A plug-in unit must go onto its busway duct only at an outlet. The duct marks each outlet with a notch in its lower lip, and this part on the unit's rear face has to find it. 2,000 a year, indoors.

Datum: the rear face; the contacts' centre line, x 0, right positive; and the line y 0, with the duct's lower edge 0 to 1 above it. The lip is 24 deep and 10 high, the notch's middle at x 27. The duct ends up flat against the rear face. Live contacts reach 33 behind that face and meet the bars at most 17 before home. They span x -9 to 9, no lower than y 16; keep 12.7 from them.

Neighbours leave x -12 to 32, and 22 below y 0. The fitter may lean the whole unit sideways on the tip: 118 N.

A blade on edge fits a notch, and a foot at right angles fixes it to the rear face: 3 mm S355, laser cut, bent once, coated with the box.

The blade reaches 45 mm behind the face. At a wrong place it strikes the lip while the contacts are still 28 mm short of the bars. It rises 9 mm above the datum line, so it enters the 10 mm lip by at least 8. The tip is bevelled to find the notch.

The foot and its bend stay 1 mm below the line, since the duct lies flat on the wall above them. The foot turns left, because there is only 3.5 mm to the right of the blade. The blade itself stands over 16 mm from the live contacts.

With the unit leaning on the tip, the root bears 118 x 42 / (18 x 3² / 6) = 184 MPa. Soft DC01 could bend at that; S355 does not.

CAD program (OpenSCAD, mm):

```openscad
// Locating finger. It enters the notch in the duct's lower lip before the stabs reach the bars, and keys the unit along the duct. Own x points from the rear face to the duct, own y up from the brief's line y 0. Own z is the brief's x, to the right as seen from the unit's front, and starts at x 25.5.

$fn = 96;

PLATE = 3;
FINGER_L = 45;
LIP_GRIP = 9;

low = -19;
high = -1;
corner_r = 2;
eps = 0.01;

// The section of a flange: a short tail in the sheet, the bend, and the leg up to `high`; r: the inside radius.
module strip(high, t, r) {
    polygon([
        [-1, 0],
        for (a = [-90:3:0]) [(r + t) * cos(a), r + t + (r + t) * sin(a)],
        [r + t, high],
        [r, high],
        for (a = [0:-3:-90]) [r * cos(a), r + t + r * sin(a)],
        [-1, t]
    ]);
}

// A flange that turns up from a sheet on z = 0; its bend begins at `at` and runs out along `way`.
module flange(at, way, wide, high, t, r) {
    translate([at[0], at[1], 0])
        rotate(way)
            rotate([90, 0, 0])
                linear_extrude(wide, center = true)
                    strip(high, t, r);
}

// The flat of the finger; its corners are round, save the two at the bend.
module blade() {
    tail = 2 * PLATE - 2 * corner_r;
    difference() {
        offset(r = corner_r) offset(delta = -corner_r)
            offset(r = -corner_r) offset(delta = corner_r)
                polygon([
                    [tail, low], [20, low], [FINGER_L, -4], [FINGER_L, LIP_GRIP - 4],
                    [FINGER_L - 8, LIP_GRIP], [14, LIP_GRIP], [14, high], [tail, high]
                ]);
        translate([tail - eps, low - eps])
            square([2 * PLATE - tail + eps, high - low + 2 * eps]);
    }
}

union() {
    linear_extrude(PLATE) blade();
    translate([0, 0, PLATE])
        mirror([0, 0, 1])
            flange([2 * PLATE, (low + high) / 2], 180, high - low, 30, PLATE, PLATE);
}
```
